The deck box of our vehicle needs a cover for its rear end, closing both the end and the last stretch of the top. Heights are from the floor.

The box is 990 wide, its top is at 646 and its frame's top at 644. The end face stands 195 behind the seam with the next top cover. The frame's top has seven M5 threads for this cover: one on the middle line, 28 in front of the end face, and three pairs 63, 170 and 180 in front of it, at 452, 435 and 76 each side of the middle. The base's ledge is at 305. A separate waist cover leans against the end face up to 417, with its roof at 400. It needs four M5 threads there, at height 410, 144 and 432 each side of the middle.

Cables run between deck and base behind the waist cover. Three operator controls for 22 mm panel holes go in the end face, with bodies 45 deep, where a standing person can reach them. Technicians take this cover off to reach a steering drive. It is wiped daily. Twenty a year.

End and top in one piece leave no seam along the edge where water would run in. A single bend does it, in 2 mm stainless 304 with a 2 mm inner radius. The wall runs from 646 down to 306, 1 mm over the ledge, and the top reaches 194.5 forward, half a millimetre short of the seam line.

For the cables, the wall has an opening 880 wide from its lower edge up to 392. That is 8 below the waist cover's roof, so the opening stays hidden, and a leg 55 wide is left at each side.

Four 6.4 mm holes take press-in nuts for the waist cover. The controls have 22.3 mm holes at height 540, well above the waist cover and 60 apart, left of the middle as seen from outside. Seven 5.8 mm holes in the top screw the hood to the frame from above, so once the waist cover is off, it comes away without touching the other deck covers.

The model, in build123d:

```python
"""Rear deck hood, drawn turned half round: the wall's outer face lies at y = 0 and looks to -y, the top runs toward +y, and z is the height from the floor.

The bar, antenna and spare holes belong to the front hood, which shares this code; they are left out here.
"""

from build123d import *

SKIN = 2
SKIN_R = 2
SEAM = 0.5
BASE_Z = 305
SKIN_HOLE = {5: 5.8, 6: 7}  # ISO 273 coarse, so that the seams can be evened out
WAIST_Z = 400
WAIST_LIP_SCREWS = [(x, WAIST_Z + 10) for x in (-432, -144, 144, 432)]
DECK_X, DECK_Y, DECK_Z = 495, 940, 646
DECK_FOOT_Z, DECK_UNDER = BASE_Z + 1, DECK_Z - SKIN
DECK_SEAMS = (-455, 745)
HOOD_ARCH_X, HOOD_ARCH_Z = 440, 392  # cable way behind the waist cover
DECK_SCREW_X = 435
REAR_HOOD_SCREWS = [(s * x, y) for s in (-1, 1) for x, y in ((452, 877), (DECK_SCREW_X, 770), (76, 760))] + [(0, 912)]
STOP_HOLE = 22.3
HAND_CONTROLS = {"Mode switch": 60, "Pendant socket": 120, "Reset button": 180}
HAND_Z = 540
ANTENNA_X = 323
ANTENNA_Z = 522
ANTENNA_SCREWS = [(x, z) for x in (-19, 19) for z in (-91, 91)]
SPARE_HOLES = [(-ANTENNA_X + x, z) for x in (-19, 19) for z in (433, 633)]
FRONT_BAR_Y = -805
FRONT_BAR_SCREWS = [(x, 0) for x in (-360, -120, 120, 360)]  # from below
BAR_SLOT = 8  # a bar's outer screws lie in slots, so that it can grow with warmth
CLEAR = {3: 3.4, 4: 4.5, 5: 5.5, 6: 6.6, 8: 9, 10: 11, 12: 13.5}
CLINCH = {4: (5.4, 7.9), 5: (6.4, 8.7)}  # shank and body of self-clinching nuts
UP = (0, 0, 1)
FRONT = (0, -1, 0)
ON, UNDER = (Align.CENTER, Align.CENTER, Align.MIN), (Align.CENTER, Align.CENTER, Align.MAX)


def moved(spots, x=0, y=0):
    return [(a + x, b + y) for a, b in spots]


def at_y(spots, y):
    return [(x, y, z) for x, z in spots]


def facing(point, out):
    return Plane(point, z_dir=out).location


def through(spots, d):
    """Holes right through, along z."""
    with Locations(*spots):
        Hole(d / 2)


def sink(points, out, d, depth):
    """Flat-bottomed holes from points of a face that looks along out."""
    with Locations(*[facing(p, out) for p in points]):
        Cylinder(d / 2, depth, align=UNDER, mode=Mode.SUBTRACT)


def block(size, at=(0, 0, 0), mode=Mode.ADD):
    with Locations(at):
        Box(*size, align=ON, mode=mode)


def sheet_section(path, t, r):
    """The section of a bent sheet: path is one of its faces, the metal lies to the left, r is the inner radius."""
    face = [Vector(*p) for p in path]
    ways = [(b - a).normalized() for a, b in zip(face, face[1:])]
    left = [Vector(-w.Y, w.X) for w in ways]
    other = [face[0] + left[0] * t, *(p + (a + b) * (t / (1 + a.dot(b))) for p, a, b in zip(face[1:], left, left[1:])), face[-1] + left[-1] * t]
    with BuildSketch() as section:
        Polygon(*face, *other[::-1], align=None)
        for k in range(1, len(face) - 1):
            radii = (r + t, r) if ways[k - 1].cross(ways[k]).Z > 0 else (r, r + t)
            for corner, radius in zip((face[k], other[k]), radii):
                fillet(section.vertices().sort_by_distance(corner)[0], radius)
    return section.sketch


def bar_holes(spots, turn):
    """The sketch of the holes for a deck bar's inner screws, and of the slots for its outer ones."""
    with BuildSketch() as holes:
        with Locations(*spots[1:-1]):
            Circle(CLEAR[5] / 2)
        with Locations(spots[0], spots[-1]):
            SlotOverall(BAR_SLOT, CLEAR[5], rotation=turn)
    return holes.sketch


depth = DECK_Y - DECK_SEAMS[1]
top_screws = [(-x, -y) for x, y in REAR_HOOD_SCREWS]
front = False

with BuildPart() as hood:
    extrude(Plane.YZ * sheet_section([(depth - SEAM, DECK_Z), (0, DECK_Z), (0, DECK_FOOT_Z)], SKIN, SKIN_R), DECK_X, both=True)
    block((2 * HOOD_ARCH_X, 4 * SKIN, HOOD_ARCH_Z), mode=Mode.SUBTRACT)
    through(moved(top_screws, y=DECK_Y), SKIN_HOLE[5])
    sink(at_y(WAIST_LIP_SCREWS, 0), FRONT, CLINCH[5][0], SKIN)
    if front:
        extrude(Pos(0, FRONT_BAR_Y + DECK_Y, DECK_UNDER) * bar_holes(FRONT_BAR_SCREWS, 0), SKIN, dir=UP, mode=Mode.SUBTRACT)
        sink(at_y(moved(ANTENNA_SCREWS, ANTENNA_X, ANTENNA_Z), 0), FRONT, CLINCH[4][0], SKIN)
        sink(at_y(SPARE_HOLES, 0), FRONT, CLEAR[4], SKIN)
    else:
        sink([(-x, 0, HAND_Z) for x in HAND_CONTROLS.values()], FRONT, STOP_HOLE, SKIN)

result = hood.part
```
